Behind each 15 kg battery of an electric truck, the tray's steel back flange is held by three screws. Something soft must keep the battery off their heads and stop it knocking. Datum: middle of the tray, and its underside.

- Screw heads: 14 diameter, 4.4 high, at -95, 0 and 95 across, 28 up.
- Flange: flat from 6.1 up, where its bend ends, to its edge at 45.
- Battery's back: flat between ±126 and from 7 up.
- At most 10 mm is free between flange and battery.
- Load: about 30 N when the truck sets off or brakes, thousands of times a year.
- 5 to 40 °C, dry, near power cables.
- It must stay in place when the battery is lifted out.
- 300 a year.

Three screw heads 4.4 mm high set the thickness: 5 mm of rubber leaves them 0.6 mm below its surface, so the battery never touches them. It presses with only 30 N on some 8,500 mm², so the pad hardly yields.

EPDM keeps its spring at these temperatures and does not conduct like bare metal. A flat strip with three holes suits a steel-rule die, which is cheap enough for 300 a year and cuts outline and holes in one stroke.

The strip is 240 x 38 mm. It starts 7 mm up, clear of the flange's bend, and ends level with the flange's edge. At ±120 it stays on the battery's flat back. The holes are 16 mm, so the heads pass with 1 mm all round. R3 corners keep it from peeling once it is glued to the flange.

The model, in CadQuery:

```python
"""Battery pad."""

import cadquery as cq


def front(y):
    """Workplane across the truck at y: x and z, facing the front."""
    return cq.Workplane("XZ", origin=(0, y, 0))


BATTERY_SIZE = (260, 168, 215)
PAD_T = 5
TRAY_SCREWS = [(x, 28) for x in (-95, 0, 95)]
TRAY_BACK = 45
PAD_X, PAD_LOW, PAD_R, PAD_HOLE = 120, 7, 3, 16


def make_battery_pad():
    plane_y = BATTERY_SIZE[1] / 2 + PAD_T
    pad = (
        front(plane_y)
        .center(0, (PAD_LOW + TRAY_BACK) / 2)
        .rect(2 * PAD_X, TRAY_BACK - PAD_LOW)
        .extrude(PAD_T)
        .edges("|Y")
        .fillet(PAD_R)
    )
    holes = front(plane_y).pushPoints(TRAY_SCREWS).circle(PAD_HOLE / 2).extrude(PAD_T)
    return pad.cut(holes)


result = make_battery_pad()
```
